- Forms the inner wall of two neighbouring 180° ball turns at the end of a linear carriage, and feeds both with grease.
- Datum: the body's flat end face, and the point midway between the two turns.
- Balls of 3.175 mm run unloaded in passages 3.6 mm wide, on paths of 3.25 mm radius. The turn centres lie on the end face, 3.21 mm above and below the midpoint; the two turn planes splay outward by 9° each.
- An end cap holds the piece against the body in a half-round seat of 2.1 mm radius. A pocket in the seat, 2 mm wide at mid-height, leaves 0.7 mm free beside the piece, only on the side where the turn planes spread apart.
- Grease arrives at the upper end, along the body's face. A groove in the seat leads from mid-height to both turns.
- 400,000 a year.

Since the two turns lie so close, one piece can serve both. It is a half-round bar of 2 mm radius in acetal, which slides well against steel balls. With a flat back and no undercut it moulds simply.

Two curved tracks of 1.8 mm radius match the passages. The ends stop 1.7 mm beyond each ball path, 0.1 mm short of the passage's side. The bar is trimmed to 3.8 mm wide, which gives it flat sides about 0.6 mm high. The one on the side where the turn planes spread apart takes the gate, where the seat's pocket clears a short stub.

Grease runs down a half-round groove in the back, 1.4 mm wide, which the body's face closes. It leaves through a 1 mm hole midway, equally far from both turns. The groove still leaves 0.71 mm of wall under each track, at the back face.

The part in CadQuery (millimetres):

```python
"""Return guide. Inner wall of two neighbouring turns; grease runs down its back and out midway between them."""

from math import radians, sin
import cadquery as cq

ROW_GAP = 5.4
BORE, TURN_R, SPLAY = 3.6, 3.25, 9
FIT = 0.1
GUIDE_R = 2
GUIDE_W = 3.8
GUIDE_DUCT = 1.4
OIL_HOLE = 1
SIDES = (1, -1)

GUIDE_SPAN = ROW_GAP + 2 * TURN_R * sin(radians(SPLAY))

guide = (
    cq.Workplane("XZ")
    .circle(GUIDE_R)
    .extrude(GUIDE_SPAN, both=True)
    .intersect(cq.Workplane("XY").box(GUIDE_W, 2 * GUIDE_SPAN, GUIDE_R, centered=(True, True, False)))
)

for level in SIDES:
    turn = cq.Workplane("XY", origin=(0, level * GUIDE_SPAN / 2, 0)).transformed(rotate=(0, 0, level * SPLAY))
    bore = turn.moveTo(TURN_R, 0).circle(BORE / 2).revolve(360, (0, 0, 0), (0, 1, 0))
    end = turn.center(0, level * (BORE / 2 - FIT + GUIDE_SPAN / 2)).box(GUIDE_SPAN, GUIDE_SPAN, GUIDE_SPAN)
    guide = guide.cut(bore).cut(end)

duct = cq.Workplane("XZ").circle(GUIDE_DUCT / 2).extrude(GUIDE_SPAN, both=True)
oil_hole = cq.Workplane("XY").circle(OIL_HOLE / 2).extrude(2 * GUIDE_R, both=True)
guide = guide.cut(duct).cut(oil_hole)

result = guide
```
